In a panel board, eleven two-pole breakers stand side by side on one rail, which is fixed to a sheet-steel pan. Measure from the middle of the rail on the pan's face.

- The breakers' feet fit EN 60715 rail: 35 wide, 7.5 high, lips 1 thick, trough 27.
- The breakers fill ±198 mm along the rail. Moulded blocks stand just beyond both ends.
- The pan is 1.5 mm thick, with 4.5 mm clear holes on the rail's centre line at ±125. There is 4.8 mm of free depth behind it.
- The rail is loaded with all its breakers first. The column is then slid sideways onto copper tongues, and only after that is the rail fixed. By then the breakers hide its whole front.
- Load: 0.2 kg per breaker, and 8 N from a finger on a handle.
- Dry indoor air, up to 40 °C.
- 6,000 a year.

The section is set by the standard, so the open question is how to hold a rail that nobody can reach from the front. Screws have to come from behind the pan, and the rail must carry the threads.

One millimetre of sheet gives an M4 thread less than one and a half turns. I draw a collar 1.2 high at each of the two places, ±125, which makes 2.2 mm of thread, or three turns. The collars rise into the trough, so the rail's back stays flat on the pan. An M4 x 6 screw then ends 4.5 mm above the pan, well under the breakers' feet at 7.5.

The rail is 395 long, half a millimetre short of the blocks at each end. It is stamped and folded from galvanised DX51D, which needs no later finish. Sixteen slots of 15 x 5.3 run along the web at 25 mm pitch, and the collars fall midway between two of them.

The part in CadQuery (millimetres):

```python
"""Branch rail. Screws from behind the pan hold it, and set its distance from the bus."""

import cadquery as cq

M4 = 4
COLLAR_H = 1.2
MODULE, ROWS = 18, 11
BAY = 2 * MODULE
COLUMN_L = ROWS * BAY
RAIL_W, RAIL_H, RAIL_T, RAIL_TROUGH, RAIL_R = 35, 7.5, 1, 27, 0.8  # DIN rail to EN 60715
BRANCH_RAIL_L = COLUMN_L - 1
RAIL_SLOT_L, RAIL_SLOT_W, RAIL_PITCH = 15, 5.3, 25
RAIL_SCREW_YS = (-5 * RAIL_PITCH, 5 * RAIL_PITCH)


def inside_bend(edge):
    c = edge.Center()
    return abs(c.x) < RAIL_W / 2 - RAIL_T and RAIL_T / 2 < c.z < RAIL_H - RAIL_T / 2


def outside_bend(edge):
    c = edge.Center()
    return abs(c.x) < RAIL_W / 2 - RAIL_T and not RAIL_T / 2 < c.z < RAIL_H - RAIL_T / 2


def rail(length):
    lip, outer, inner = RAIL_W / 2, RAIL_TROUGH / 2, RAIL_TROUGH / 2 - RAIL_T
    under = RAIL_H - RAIL_T
    return (
        cq.Workplane("XZ")
        .polyline([
            (-outer, 0), (outer, 0), (outer, under), (lip, under), (lip, RAIL_H), (inner, RAIL_H),
            (inner, RAIL_T), (-inner, RAIL_T),
            (-inner, RAIL_H), (-lip, RAIL_H), (-lip, under), (-outer, under),
        ])
        .close()
        .extrude(length / 2, both=True)
        .edges("|Y").filter(inside_bend).fillet(RAIL_R)
        .edges("|Y").filter(outside_bend).fillet(RAIL_R + RAIL_T)
        .copyWorkplane(cq.Workplane("XY"))
        .rarray(1, RAIL_PITCH, 1, round(length / RAIL_PITCH))
        .slot2D(RAIL_SLOT_L, RAIL_SLOT_W, 90)
        .cutBlind(RAIL_T)
    )


def tapped_collars(body, places, face_z, thickness, thread=M4, height=COLLAR_H):
    """Extruded and tapped holes; the collars rise from the face at face_z."""
    return (
        body
        .copyWorkplane(cq.Workplane("XY", origin=(0, 0, face_z)))
        .pushPoints(places)
        .circle((thread + thickness) / 2)
        .extrude(height)
        .copyWorkplane(cq.Workplane("XY", origin=(0, 0, face_z + height)))
        .pushPoints(places)
        .hole(thread)
    )


result = tapped_collars(rail(BRANCH_RAIL_L), [(0, y) for y in RAIL_SCREW_YS], RAIL_T, RAIL_T)
```
